Three motor leads pass from an open, rinsed motor down into the dry room of a speed controller. Water must not follow them. A soft plug for this hole is needed.

- The hole is in a cast aluminium roof 3 mm thick. It measures 15 mm at the underside and narrows to 14.6 mm at the top.
- The plug goes in from below, after which sealant may be used. It must not stand proud of the roof on either side.
- Leads: three, 3.7 mm across their silicone insulation, carrying 22 A each, so they get warm.
- The leads are threaded through before their ends are soldered.
- Rotor vibration must not chafe them.
- 2,000 a year.

Each lead gets its own tight hole, because three round leads in one opening always leave gaps between them. The holes are 3.5 mm for 3.7 mm insulation, so the rubber grips every lead all round and also keeps it off the metal edge.

The holes sit on a 3.2 mm radius, 120° apart. That leaves 2 mm of rubber between neighbours and 2.5 mm to the rim.

The plug is a plain disc, 15 mm across and as thick as the roof, 3 mm. The hole's taper squeezes it as it is pushed up, and sealant closes what remains. EPDM stands water, weather and the leads' warmth. With no steps or lips, it can be cut from sheet with a steel-rule die, which is far cheaper than a rubber mould.

CAD program (build123d, mm):

```python
"""Phase bush. Closes the pod's roof under the open motor, with a tight hole for each phase lead."""

import math
from build123d import *

PHASE_WIRE = 3.7
LEAD_BITE = 0.2  # by which rubber is tight on a lead
POD_ROOF = 3
PHASE_HOLE_D = 14
PHASE_LEAD_R = 3.2
UP = (0, 0, 1)
ON_BASE = (Align.CENTER, Align.CENTER, Align.MIN)


def ring_of(radius, count, start=45):
    return [(radius * math.cos(a), radius * math.sin(a)) for a in (math.radians(start + 360 * k / count) for k in range(count))]


def rod(at, along, d, length, mode=Mode.ADD, draft=0):
    with Locations(Plane(at, z_dir=along)):
        if draft:
            Cone(d / 2, d / 2 - length * math.tan(math.radians(draft)), length, align=ON_BASE, mode=mode)
        else:
            Cylinder(d / 2, length, align=ON_BASE, mode=mode)


def hole(at, along, d, depth, draft=0):
    rod(at, along, d, depth, Mode.SUBTRACT, draft)


PHASE_LEADS = ring_of(PHASE_LEAD_R, 3, 60)

with BuildPart() as part:
    rod((0, 0, 0), UP, PHASE_HOLE_D + 1, POD_ROOF)
    for x, y in PHASE_LEADS:
        hole((x, y, 0), UP, PHASE_WIRE - LEAD_BITE, POD_ROOF)

result = part.part
```
